- Reflects the light of two upright UV-C tubes out of a turning drum, and covers the drum's inside.
- Datum: the drum's turning axis at mid-height. Two flat aluminium pads face outward in the plane of the axis, centred 42 mm to each side.
- The tubes are 26 mm across, 22.5 mm in front of the pads.
- Holders stand on the reflector, each with two M3 screws into the pad, 20 mm apart, 235 mm above or below the datum. Their leads pass 33 mm beside the axis, at 224 mm.
- End plates stand 607 mm apart. On each, a 32 mm round flange with screw heads is centred on the axis. Lamp leads come in through the lower one.
- Nothing may reach further than 78 mm from the axis.
- Hands change the tubes.
- 900 a year.

Two tubes side by side would light each other, and a flat sheet would run into the pivot flanges. A ridge between the tubes stops most of the first and all of the second. It stands 26 mm high, is 48 mm wide at its foot and 14 mm at its top, and turns sideways light outward. Its sloping sides pass 20 mm from the axis and so clear the flange's 16 mm radius. The hollow behind it takes the leads.

Bright 1050 aluminium reflects UV-C well. At 0.5 mm it folds easily, and the ridge stiffens it. The outer edges lean forward by 10 mm and end 75 mm from the middle, inside the turning limit. They are hemmed back by 3 mm, so that no raw long edge meets a hand.

The length is 605 mm, 1 mm short of each end plate. The holders' eight screws pass through 3.4 mm holes and clamp it; four 4 mm holes pass the leads.

The model, in build123d:

```python
"""Drum reflector."""

import math
from functools import cache
from build123d import *

CLEAR = {3: 3.4, 4: 4.5, 5: 5.5, 6: 6.6}
BAY_H = 625
DECK_T = 6
TUBE_L = 437
HOLDER_T = 10
HOLDER_FOOT = 12
HOLDER_HOLES = 20
HOLDER_GAP, MIRROR_T, LEAD_HOLE, LEAD_X = TUBE_L + 0.6, 0.5, 4, 9
MIRROR_HEM = 3  # the reflectors' long edges are folded back, where hands change the tubes
FLAP_GAP = 3
TUBE_X = 42
FLAP_H = BAY_H - 2 * FLAP_GAP
DRUM_L = FLAP_H - 2 * DECK_T
DRUM_MIRROR = [(75, -10), (60, 0), (24, 0), (7, -26), (-7, -26), (-24, 0), (-60, 0), (-75, -10)]
OUT = Rot(90, 0, 0)
HERE = Location()
UNDER = (Align.CENTER, Align.CENTER, Align.MAX)


def grid(length, width=0.0, z=0.0):
    return [Pos(x, y, z) for x in sorted({-length / 2, length / 2}) for y in sorted({-width / 2, width / 2})]


def on(*levels):
    """Every place of the last list on every place of the lists before it."""
    places = [HERE]
    for level in levels:
        places = [a * b for a in places for b in (level if isinstance(level, list) else [level])]
    return places


def rounded(corners):
    """A sketch through corners (x, y) or (x, y, fillet)."""
    area = sum(a[0] * b[1] - b[0] * a[1] for a, b in zip(corners, corners[1:] + corners[:1]))
    with BuildSketch() as sketch:
        Polygon(*[c[:2] for c in corners[::1 if area > 0 else -1]], align=None)
        for corner in corners:
            if len(corner) > 2 and corner[2] > 0:
                fillet(sketch.vertices().sort_by_distance(corner[:2])[0], corner[2])
    return sketch.sketch


def turn_at(line, k):
    """Degrees by which a line of corners turns left at corner k."""
    (ax, ay), (bx, by), (cx, cy) = (c[:2] for c in line[k - 1:k + 2])
    return (math.degrees(math.atan2(cy - by, cx - bx) - math.atan2(by - ay, bx - ax)) + 180) % 360 - 180


def beside(line, t, level=False):
    """The line that runs t to the left of a line of corners; level keeps its ends at their heights."""
    ways = [(Vector(*b[:2]) - Vector(*a[:2])).normalized() for a, b in zip(line, line[1:])]
    out = []
    for k, corner in enumerate(line):
        a, b = ways[max(k - 1, 0)], ways[min(k, len(ways) - 1)]
        shift = Vector(-a.Y - b.Y, a.X + b.X) * (t / (1 + a.dot(b)))
        if level and k in (0, len(ways)) and abs(a.Y) > 1e-6:
            shift = Vector(-t / a.Y, 0)
        radius = corner[2] - math.copysign(t, turn_at(line, k)) if len(corner) > 2 else 0
        out.append((corner[0] + shift.X, corner[1] + shift.Y, radius))
    return out


def strip(line, t):
    """The section of a bent sheet to the left of a line; inside radius t."""
    bent = [line[0], *((*line[k], 2 * t if turn_at(line, k) > 0 else t) for k in range(1, len(line) - 1)), line[-1]]
    return rounded(bent + beside(bent, t)[::-1])


def hemmed(line, t, leg):
    """A strip whose two edges are folded back to the right of its line, in open hems of inside radius t that end where the line does."""
    ends = [(Vector(*tip), (Vector(*tip) - Vector(*root)).normalized()) for tip, root in (line[:2], line[:-3:-1])]
    starts = [tip - out * 2 * t for tip, out in ends]
    with BuildSketch() as section:
        add(strip([tuple(starts[0])[:2], *line[1:-1], tuple(starts[1])[:2]], t))
        for start, (_, out), side in zip(starts, ends, (1, -1)):
            back = Vector(-out.Y, out.X) * side
            with BuildLine():
                for r in (t, 2 * t):
                    ThreePointArc(start + back * (t - r), start + back * t + out * r, start + back * (t + r))
                Line(start, start - back * t)
                Polyline(start + back * 2 * t, start + back * 2 * t - out * leg, start + back * 3 * t - out * leg, start + back * 3 * t)
            make_face()
    return section.sketch


def bore(places, d, depth):
    """Holes that go in along -z of each place."""
    with Locations(*on(places, Pos(0, 0, 1))):
        Cylinder(d / 2, depth + 1, align=UNDER, mode=Mode.SUBTRACT)


DRUM_LAMPS = [Pos(x, -MIRROR_T, 0) * Rot(0, turn, 0) for x, turn in ((-TUBE_X, 0), (TUBE_X, 180))]
HOLDERS = [Pos(0, 0, HOLDER_GAP / 2), Pos(0, 0, -HOLDER_GAP / 2) * Rot(0, 180, 0)]
HOLDER_BOLTS = on(Pos(0, 0, HOLDER_T + HOLDER_FOOT / 2), grid(HOLDER_HOLES), OUT)
LAMP_BOLTS = on(HOLDERS, HOLDER_BOLTS)
LAMP_LEADS = [Pos(LEAD_X, 0, s * (HOLDER_GAP + HOLDER_T) / 2) * OUT for s in (1, -1)]


@cache
def make_drum_reflector():
    with BuildPart() as reflector:
        extrude(hemmed(DRUM_MIRROR, MIRROR_T, MIRROR_HEM), amount=DRUM_L / 2 - 1, both=True)
        bore(on(DRUM_LAMPS, LAMP_BOLTS), CLEAR[3], 1)
        bore(on(DRUM_LAMPS, LAMP_LEADS), LEAD_HOLE, 1)
    return reflector.part


result = make_drum_reflector()
```
